This guard closes the front, top and bottom of a radiant heater's body; 60,000 are needed a year. From the body's centre (x up, y out, z across), two 12 mm tubes at 650 °C lie at x ±44.5, y 3. A rear shell's sides stand at x ±129.2, with tapped M4 holes at y 24, z 0 and ±155.5. End-plate flanges with tapped M4 holes lie on a 336.1 mm radius about y −263, at ±12° and z ±189.5. Plastic rims begin at z ±181 on a 338.5 mm inside radius and must stay as cool as possible. No 12 mm finger may enter, 60% of the area before the tubes must be open, warm air must escape at the top, and 5 kg on a 100 mm disc must do no lasting damage. The press available gives 20 t.

Heat and the weight call for steel: DC01, 0.8 mm, with silicone stoving paint good for 600 °C. I curve the face to 337 mm outside radius, which stiffens it and follows the flanges, and turn both long edges down over the shell's sides.

Thirty rows of slots, 5.7 mm high with 2 mm webs, keep a finger out and leave 69% open. The webs are staggered from row to row. One whole row would need about 18 t, so at most five slots are punched at a time, for about 9 t, in the flat, before rolling.

The hot sheet ends at z ±183.5, only 2.5 mm under the plastic rims. Just four ears, 14 mm wide, run on to the end screws. Fifteen slots, 5 by 12 mm, in the top corner let warm air out. The 5 kg load still needs a test, as the corners of some bars may yield.

The model, in FreeCAD:

```python
"""Grille."""

import FreeCAD as App
import Part
from FreeCAD import Vector
from math import copysign, cos, radians, sin, tan

INNER = 183  # middle to an end plate
T = 0.8
FACE_R, FACE_Y, FACE_ANGLE = 337, 74, 19.75  # the grille's curve: radius, crown, half angle
ARC_Y = FACE_Y - FACE_R
SIDE, CORNER_R, GRILLE_END = 130, 22, -3  # top and bottom faces
GRILLE_Z, EAR_ANGLE, EAR_Z = 183.5, 1.2, 194  # the hot grille ends just under the rims; only four narrow ears run on to the screws
ROWS, ROW_PITCH, WEB, SLOT_R, FIELD = 30, 7.7, 2, 0.8, 164
WEBS = ((22, 57.5, 80.5, 116, 139), (0, 28, 51, 86.5, 109.5, 145))  # right half of odd and even rows
VENTS, VENT_PITCH, VENT_W = 15, 21.5, 5
TOP_VENT_L, TOP_VENT_ANGLE = 12, 71
SEAM_Y, SEAM_Z = 24, (-155.5, 0, 155.5)  # screws along both long edges, in the top and bottom faces
CLEAR_D = 4.5
RIM_SCREW_ANGLE, FLANGE_HOLE = 12, 6.5


def on_arc(r, angle):
    """A point at radius r about the centre of the grille's curve, angle degrees up from its crown."""
    return r * sin(radians(angle)), ARC_Y + r * cos(radians(angle))


def facing(angle):
    """The rotation that turns x up the slope and z outward."""
    a = radians(angle)
    return App.Rotation(Vector(cos(a), -sin(a), 0), Vector(0, 0, -1), Vector(sin(a), cos(a), 0), "ZXY")


def on_face(r, angle, z=0):
    """The plane tangent there: x up the slope, z outward."""
    return App.Placement(Vector(*on_arc(r, angle), z), facing(angle))


APEX_Y = ARC_Y + FACE_R / cos(radians(FACE_ANGLE))
CORNER_Y = APEX_Y - SIDE * tan(radians(FACE_ANGLE))
CORNER_CENTRE = (SIDE - CORNER_R, CORNER_Y - CORNER_R * tan(radians(45 - FACE_ANGLE / 2)))
VENT_Z = [VENT_PITCH * (i - (VENTS - 1) / 2) for i in range(VENTS)]
FLANGE_Z = INNER + FLANGE_HOLE


def on_corner(r, angle):
    """A point at radius r about a corner's centre; negative angles lie on the bottom corner."""
    x, y = CORNER_CENTRE
    return copysign(x, angle) + r * sin(radians(angle)), y + r * cos(radians(angle))


def slots(row):
    """Middle and length of each slot in a row of the grille, counted from the top."""
    half = [*WEBS[row % 2], FIELD + WEB / 2]
    webs = sorted({*half, *(-w for w in half)})
    return [((a + b) / 2, b - a - WEB) for a, b in zip(webs, webs[1:])]


def row_angle(row):
    return ((ROWS - 1) / 2 - row) * ROW_PITCH / radians(FACE_R - T / 2)


def hood(inset):
    """The solid under the grille's curve, its sides and top moved in by inset."""
    r, face_r = CORNER_R - inset, FACE_R - inset
    middle = (90 + FACE_ANGLE) / 2
    outline = [
        (SIDE - inset, GRILLE_END),
        on_corner(r, 90),
        on_corner(r, middle),
        on_corner(r, FACE_ANGLE),
        on_arc(face_r, FACE_ANGLE),
        on_arc(face_r, 0),
        on_arc(face_r, -FACE_ANGLE),
        on_corner(r, -FACE_ANGLE),
        on_corner(r, -middle),
        on_corner(r, -90),
        (inset - SIDE, GRILLE_END),
    ]
    p = [Vector(x, y, -EAR_Z) for x, y in outline]
    curves = [
        Part.LineSegment(p[0], p[1]),
        Part.Arc(p[1], p[2], p[3]),
        Part.LineSegment(p[3], p[4]),
        Part.Arc(p[4], p[5], p[6]),
        Part.LineSegment(p[6], p[7]),
        Part.Arc(p[7], p[8], p[9]),
        Part.LineSegment(p[9], p[10]),
        Part.LineSegment(p[10], p[0]),
    ]
    wire = Part.Wire([c.toShape() for c in curves])
    return Part.Face(wire).extrude(Vector(0, 0, 2 * EAR_Z))


def slot_row(row):
    width = ROW_PITCH - WEB
    cutters = []
    for middle, length in slots(row):
        box = Part.makeBox(width, length, 2, Vector(-width / 2, middle - length / 2, -1))
        upright = [e for e in box.Edges if abs(e.tangentAt(e.FirstParameter).z) > 0.9]
        cutters.append(box.makeFillet(SLOT_R, upright))
    cutter = Part.Compound(cutters)
    cutter.Placement = on_face(FACE_R, row_angle(row))
    return cutter


def vent(z):
    x, r = (TOP_VENT_L - VENT_W) / 2, VENT_W / 2
    curves = [
        Part.LineSegment(Vector(-x, -r, -2), Vector(x, -r, -2)),
        Part.Arc(Vector(x, -r, -2), Vector(x + r, 0, -2), Vector(x, r, -2)),
        Part.LineSegment(Vector(x, r, -2), Vector(-x, r, -2)),
        Part.Arc(Vector(-x, r, -2), Vector(-x - r, 0, -2), Vector(-x, -r, -2)),
    ]
    wire = Part.Wire([c.toShape() for c in curves])
    cutter = Part.Face(wire).extrude(Vector(0, 0, 4))
    cutter.Placement = App.Placement(Vector(*on_corner(CORNER_R, TOP_VENT_ANGLE), z), facing(TOP_VENT_ANGLE))
    return cutter


RIM_SCREWS = [on_face(FACE_R, a, z) for z in (FLANGE_Z, -FLANGE_Z) for a in (-RIM_SCREW_ANGLE, RIM_SCREW_ANGLE)]

grille = hood(0).cut(hood(T))

# trim both ends back to the ears
trim = Part.makeBox(3 * SIDE, 3 * FACE_Y, EAR_Z - GRILLE_Z, Vector(-1.5 * SIDE, -1.5 * FACE_Y, GRILLE_Z))
for a in (-RIM_SCREW_ANGLE, RIM_SCREW_ANGLE):
    centre = Vector(0, ARC_Y, 0)
    ear = Part.makePolygon([
        centre,
        Vector(*on_arc(2 * FACE_R, a + EAR_ANGLE), 0),
        Vector(*on_arc(2 * FACE_R, a - EAR_ANGLE), 0),
        centre,
    ])
    trim = trim.cut(Part.Face(ear).extrude(Vector(0, 0, EAR_Z)))
grille = grille.cut(trim).cut(trim.mirror(Vector(0, 0, 0), Vector(0, 0, 1)))

# vents along the top corner
grille = grille.cut([vent(z) for z in VENT_Z])

# screw holes
for plane in RIM_SCREWS:
    start = plane.multVec(Vector(0, 0, -2))
    outward = plane.Rotation.multVec(Vector(0, 0, 1))
    grille = grille.cut(Part.makeCylinder(CLEAR_D / 2, 4, start, outward))
seam_holes = [
    Part.makeCylinder(CLEAR_D / 2, 2 * (SIDE + 2), Vector(-SIDE - 2, SEAM_Y, z), Vector(1, 0, 0))
    for z in SEAM_Z
]
grille = grille.cut(seam_holes)

# rows of slots
grille = grille.cut([slot_row(i) for i in range(ROWS)])

result = grille
Part.show(result)
```
